A cement mixer's drum is turned by a gear round its waist. Heights are from the drum flange on which the gear sits, radii from the drum's axis.

- Pinion: 12 teeth, module 5, 20 degrees, tips at 34 mm radius, teeth 1.5 mm thinner than nominal at the pitch circle. Its axis is radial, at a height of 47.5 mm, and its teeth span radii from 322 to 341 mm. The ratio is 11:1.
- Under a full batch the gear moves up to 1.5 mm toward the pinion, and must not bind.
- Flange: flat from a radius of 323 mm. Twelve M6 × 16 screws come through it at 332 mm and stand 10 mm proud.
- A fixed 50 mm boss round the pinion's axis begins at a radius of 343 mm.
- Tooth load 550 N at 32 rpm, in grit and cement dust, without regular grease.
- Cost matters more than quiet running. 20,000 a year.

Eleven to one on 12 teeth makes 132 teeth. Cutting them on a 682 mm ring would cost more than the slow speed deserves, so the ring is sand cast in iron with its teeth. Module 5 is coarse enough for that. The sides have 2 degrees of draft, and the gaps are 1.6 mm wider than nominal, to take up casting errors.

The pitch plane lies at 17.5 mm. Teeth rise 4 mm above it and the gaps go 6.5 mm below, so the pinion's tips have 2.5 mm of clearance and still 1 mm when the ring sinks. Sinking also takes 2 × 1.5 × tan 20° = 1.1 mm of the play between the flanks. With the pinion's thin teeth that play is 1.6 + 1.5 = 3.1 mm, so 2 mm remain for casting errors. A tooth is about 11 mm thick at its root, and 550 N at its tip gives roughly 17 MPa.

Under the gaps 11 mm of iron remain, which takes the screws' 10 mm of thread. As 132 divides by 12, every tapped hole comes out in the middle of a gap, and only nicks the feet of the teeth beside it. The ring spans radii from 323 to 341 mm, between the flange's bend and the boss.

The part in FreeCAD (millimetres):

```python
"""Ring gear."""

import math
import FreeCAD as App
import Part
from FreeCAD import Vector

MODULE = 5
PRESSURE_ANGLE = 20
RING_TEETH = 132
ADDENDUM = 4
DEDENDUM = 6.5
BACKLASH = 1.6
RING_IN, RING_OUT, RING_BASE, ROOT_R, TIP_R, CAST_DRAFT = 323, 341, 11, 2, 1.8, 2
RIM_SCREWS, RIM_SCREW_R = 12, 332


def tan(degrees):
    return math.tan(math.radians(degrees))


def polar_array(shape, count):
    return [shape.rotated(Vector(0, 0, 0), Vector(0, 0, 1), i * 360 / count) for i in range(count)]


def half_gap(z):
    return (math.pi * MODULE / 2 + BACKLASH) / 2 + (z - RING_BASE - DEDENDUM) * tan(PRESSURE_ANGLE)


def ring_casting():
    """A face gear on z = 0; there is a gap between teeth over each screw."""
    top = RING_BASE + DEDENDUM + ADDENDUM
    lean = top * tan(CAST_DRAFT)
    side = [
        (half_gap(RING_BASE), RING_BASE),
        (half_gap(top), top + 0.2),
        (half_gap(top) + 1.3, top + 0.2),
        (half_gap(top) + 1.3, top + 1),
    ]
    outline = side + [(-y, h) for y, h in side[::-1]]
    points = [Vector(RING_IN - 2, y, h) for y, h in outline + outline[:1]]
    gap = Part.Face(Part.makePolygon(points)).extrude(Vector(RING_OUT - RING_IN + 4, 0, 0))

    roots = [
        e for e in gap.Edges
        if e.BoundBox.XLength > 1 and e.CenterOfMass.z < RING_BASE + 0.1
    ]
    gap = gap.makeFillet(ROOT_R, roots)
    tips = [
        e for e in gap.Edges
        if e.BoundBox.XLength > 1
        and top < e.CenterOfMass.z < top + 0.5
        and abs(e.CenterOfMass.y) < half_gap(top) + 0.5
    ]
    gap = gap.makeFillet(TIP_R, tips)

    ring = Part.makeCone(RING_OUT, RING_OUT - lean, top).cut(
        Part.makeCone(RING_IN, RING_IN + lean, top)
    )
    return ring.cut(polar_array(gap, RING_TEETH))


ring = ring_casting()
screw = Part.makeCylinder(6 / 2, 40, Vector(RIM_SCREW_R, 0, -5))  # M6
result = ring.cut(polar_array(screw, RIM_SCREWS))
Part.show(result)
```
